Equipment trays in a drone's body hang from small supports on two upright plywood walls. I need that support, one design for every place.

Measure from the wall's inner face and the tray's top face. The tray's M3 screw comes up from below, 8 mm out from the wall, through 3 mm of plywood; it is an M3 × 8. The wall is 3 mm thick and has a 4.2 mm hole on the screw's centreline, 5 mm above the tray. The trays come out for service, so the thread must last.

The worst place is at the camera tray. There a 2 kg payload on four supports, in an 8 g landing, pulls each screw down with about 45 N, tray included. It is dry inside. With ten in each aircraft we need 1,000 a year.

The screw pulls down 8 mm away from the wall, so the joint to the wall has to resist peeling as well as shear.

I glue a block to the wall by a face 14 mm wide and 10 high. The moment is 45 × 8 = 360 N mm, and the face's section modulus is 14 × 10² / 6 = 233 mm³, which gives 1.5 MPa at the edge of the glue.

A 4 mm peg, 3 mm long, enters the wall's hole. It sets the block's position while the glue cures. The block can still turn on it, so the inserts go in first, and the tray is screwed on in its place until the glue has set.

The thread is a brass insert melted into a 4 mm hole. That hole runs right through, so the screw's tip can't bottom. At least 4 mm of plastic surrounds it. The two free upright corners are chamfered 3 mm.

PA12 powder printing makes the peg and block in one piece. Parts this small nest by the hundred in one build, so even 1,000 a year needs no mould.

The part in CadQuery (millimetres):

```python
"""Tray block.

The origin is on the screw's axis, at the tray's top face; y runs toward the wall, whose inner face is at y = 8, and z up."""

import cadquery as cq

PLY = 3  # thickness of the plywood wall, and so the peg's length
LONGERON_X = 64
BLOCK = (14, 14, 10)
BLOCK_X = 56

reach = LONGERON_X - BLOCK_X
block = (
    cq.Workplane("XY", origin=(0, reach - BLOCK[1], 0))
    .box(*BLOCK, centered=(True, False, False))
    .faces("<Y")
    .edges("|Z")
    .chamfer(3)
    .copyWorkplane(cq.Workplane("XZ", origin=(0, reach, BLOCK[2] / 2)))
    .circle(4 / 2)
    .extrude(-PLY)
    .faces(">Y")
    .edges()
    .chamfer(0.5)
    .copyWorkplane(cq.Workplane("XY"))
    .circle(4 / 2)
    .extrude(BLOCK[2], combine="cut")
)

result = block
```
